Needed: 30 a year of the cover for a drive box worn on the hand. The box is 75 × 90 mm outside with 2 mm walls. Datum: middle of the rim, x to the fingers, y to the thumb. Four 2 × 7 mm thread-forming countersunk screws come in through the end walls (x = ±37.5) at y = ±21.5, 3.5 mm below the rim. Inside the front wall, bosses 5.8 mm wide stand at y = ±14, ±37 and -42; the +y wall has one at x = -16, the -y wall one at x = -34.5. Five wire staples stand on the cover, each on two 1 mm legs 3 mm apart that need 4.6 mm of depth: at x = -33.7, y = 30.25, 8.75, -12.75 and -34.25, legs along y; and at (-22, -41.2), legs along x. Each takes 25 N sideways. Lines slide over the top, and the wearer's other hand may lean on its middle with 100 N.

Lines rub on the top face, so it must be smooth: the lid is printed in PETG with that face down on the bed, and its top edge is chamfered by 0.4 mm. The small holes are drilled afterwards.

The plate is 2 mm thick, with 0.6 mm more over a 42 × 54 mm middle. Taken as a strip between the walls, 100 × 71 / 4 / (54 × 2.6² / 6) = 29 MPa, against about 45 for PETG. Thickening the whole lid would only add mass.

Screws from the side leave the top free for the lines. They bite into four lugs, 8 mm wide and 6 mm deep, which pass the box's bosses by 0.6 mm. Two lips 40 mm long centre the lid with 0.3 mm of play. Under each staple a boss of 2.6 mm brings the leg's depth to 4.6 mm.

The part in CadQuery (millimetres):

```python
"""Lid."""

import cadquery as cq

BOX_L = 75
BOX_W = 90
BOX_R = 1
LID_T = 2
SEAM = 0.4
WALL = 2
EDGE = 0.4  # chamfer on the edges that skin and lines meet
LID_CORE, CORE, CORE_R = 0.6, (42, 54), 15  # the lid is thicker in its middle, to bear a leaning hand
LUG_Y, LUG_W, LUG_D, LUG_H = 21.5, 8, 6, 7  # the lid's screw lugs
LIP_X, LIP_L, LIP_H = 12, 40, 3  # the lips that centre the lid
LUG_PLAY = 0.3  # of lugs and lips in the box
LID_SCREW_DROP = 3.5  # below the rim
SERVO_PITCH = 21.5
THUMB_SERVO_X = -24
SEATS = [*[((-BOX_L / 2, (1.5 - k) * SERVO_PITCH), 0) for k in range(4)], ((THUMB_SERVO_X, -BOX_W / 2), 90)]
WIRE_HOLE = 1.1
EYE_R = 1.5
STAPLE_DOWN = 4.6
STAPLE_IN, STAPLE_ASIDE = 3.8, -2  # inward and sideways from its point on the wall, in SEATS
EYE_BOSS_W = 5.8
LID_PILOT = 1.6


def place(xy, z, angle=0):
    return cq.Location((*xy, z), (0, 0, angle))


STAPLES = [place(xy, 0, angle) * cq.Location((STAPLE_IN, STAPLE_ASIDE, 0)) for xy, angle in SEATS]
HANGS = (True, True, False)

plate = (
    cq.Workplane("XY", origin=(0, 0, SEAM))
    .rect(BOX_L, BOX_W)
    .extrude(LID_T - SEAM)
    .edges("|Z")
    .fillet(BOX_R)
    .faces(">Z")
    .chamfer(EDGE)
)

# set back, which leaves the seam round the box
seam = (
    cq.Workplane("XY")
    .rect(BOX_L - 2 * SEAM, BOX_W - 2 * SEAM)
    .extrude(SEAM)
    .edges("|Z")
    .fillet(BOX_R - SEAM)
)

lugs = (
    cq.Workplane("XY", origin=(0, 0, -LUG_H))
    .rarray(BOX_L - 2 * (WALL + LUG_PLAY) - LUG_D, 2 * LUG_Y, 2, 2)
    .box(LUG_D, LUG_W, LUG_H, centered=HANGS)
    .faces("<Z")
    .chamfer(0.6)
)

lips = (
    cq.Workplane("XY", origin=(0, 0, -LIP_H))
    .pushPoints([(LIP_X, way * (BOX_W / 2 - 1.5 * WALL - LUG_PLAY)) for way in (1, -1)])
    .box(LIP_L, WALL, LIP_H, centered=HANGS)
    .faces("<Z")
    .edges("|X")
    .chamfer(0.4)
)

core = cq.Workplane("XY").rect(*CORE).extrude(-LID_CORE).edges("|Z").fillet(CORE_R)

# bosses for the eyelets' legs
bosses = (
    cq.Workplane("XY", origin=(0, 0, LID_T - STAPLE_DOWN))
    .pushPoints(STAPLES)
    .box(2 * (STAPLE_IN - WALL - LUG_PLAY), EYE_BOSS_W, STAPLE_DOWN - LID_T, centered=HANGS)
)

lid = plate.union(seam).union(lugs).union(lips).union(core).union(bosses)

wire_holes = (
    cq.Workplane("XY", origin=(0, 0, LID_T))
    .pushPoints([(staple * cq.Location((0, y, 0))).toTuple()[0][:2] for staple in STAPLES for y in (EYE_R, -EYE_R)])
    .circle(WIRE_HOLE / 2)
    .extrude(-STAPLE_DOWN - 1.5)
)

# each pilot runs through the lugs on both sides
pilots = (
    cq.Workplane("YZ", origin=(0, 0, -LID_SCREW_DROP))
    .pushPoints([(LUG_Y, 0), (-LUG_Y, 0)])
    .circle(LID_PILOT / 2)
    .extrude(BOX_L / 2, both=True)
)

result = lid.cut(wire_holes).cut(pilots)
```
